The brush head of a washing robot comes off for transport, so its two hinge pins must pull out by a gloved hand, without tools. 400 a year.

Measured inward from the arm's outer face: the arm is 8 thick, with a plain bush of 10 bore; a support follows from 9.2 to 24.2, with a bore of 10. Beyond that there is room for a 2 mm R-clip, which must keep the pin from working out. The pin must not slip inward either. A 1.2 mm wire lanyard is looped round the pin's outer end so it can't be lost.

When the head strikes an obstacle, the arm loads the pin with 1.5 kN, centred 5.2 from the support's face. The pin lives in water and grit.

The pin overhangs its support, so bending comes first: 1,500 N x 5.2 mm on a section of 97 mm³ is 80 MPa. That is less than half the yield of 303 stainless, which also turns freely and doesn't rust in its bores.

The shank is 9.96, loose enough to draw by hand, and 31 long with a 1.5 chamfer to find the holes. Its clip hole of 2.2 lies 25.6 from the shoulder. The clip then sits about 0.3 beyond the support, so the pin has little end play.

Outside, a knob 16 across and 22 long stops the pin going in too far and gives a glove something to pull. A neck of 11, 12 long, lets fingers hook in and keeps the lanyard's loop from sliding off. Everything but the cross hole is turned from one bar.

CAD program (FreeCAD, mm):

```python
"""Pivot pin. Its shoulder lies on z = 0. It is drawn by its knob once the R-clip is out."""

import FreeCAD as App
import Part
from FreeCAD import Vector

UP = Vector(0, 0, 1)
FORE = Vector(1, 0, 0)
SLIP = 0.02
PIVOT_D = 10
PIN_L, PIN_KNOB_D, PIN_KNOB_L, PIN_NECK_D, PIN_NECK_Z, PIN_NECK_L, PIN_CLIP, PIN_CLIP_HOLE = 31, 16, 22, 11, 4, 12, 25.6, 2.2


def turned(*corners):
    """The round piece whose half section runs through corners (diameter, z) or (diameter, z, chamfer)."""
    places = [Vector(c[0] / 2, 0, c[1]) for c in corners]
    points = []
    for i, corner in enumerate(corners):
        p = places[i]
        if len(corner) == 3:
            before = (places[i - 1] - p).normalize()
            after = (places[(i + 1) % len(places)] - p).normalize()
            points += [p + before * corner[2], p + after * corner[2]]
        else:
            points.append(p)
    profile = Part.Face(Part.makePolygon(points + [points[0]]))
    return profile.revolve(Vector(0, 0, 0), UP, 360)


def groove(d, floor_d, z, width):
    """Corners of a groove that starts at z, for turned()."""
    return (d, z), (floor_d, z), (floor_d, z + width), (d, z + width)


d = PIVOT_D - 2 * SLIP
pin = turned(
    (0, -PIN_L),
    (d, -PIN_L, 1.5),
    (d, 0),
    (PIN_KNOB_D, 0, 0.5),
    *groove(PIN_KNOB_D, PIN_NECK_D, PIN_NECK_Z, PIN_NECK_L),
    (PIN_KNOB_D, PIN_KNOB_L, 1),
    (0, PIN_KNOB_L),
)
clip_hole = Part.makeCylinder(PIN_CLIP_HOLE / 2, 2 * PIVOT_D, Vector(-PIVOT_D, 0, -PIN_CLIP), FORE)

result = pin.cut(clip_hole)
Part.show(result)
```
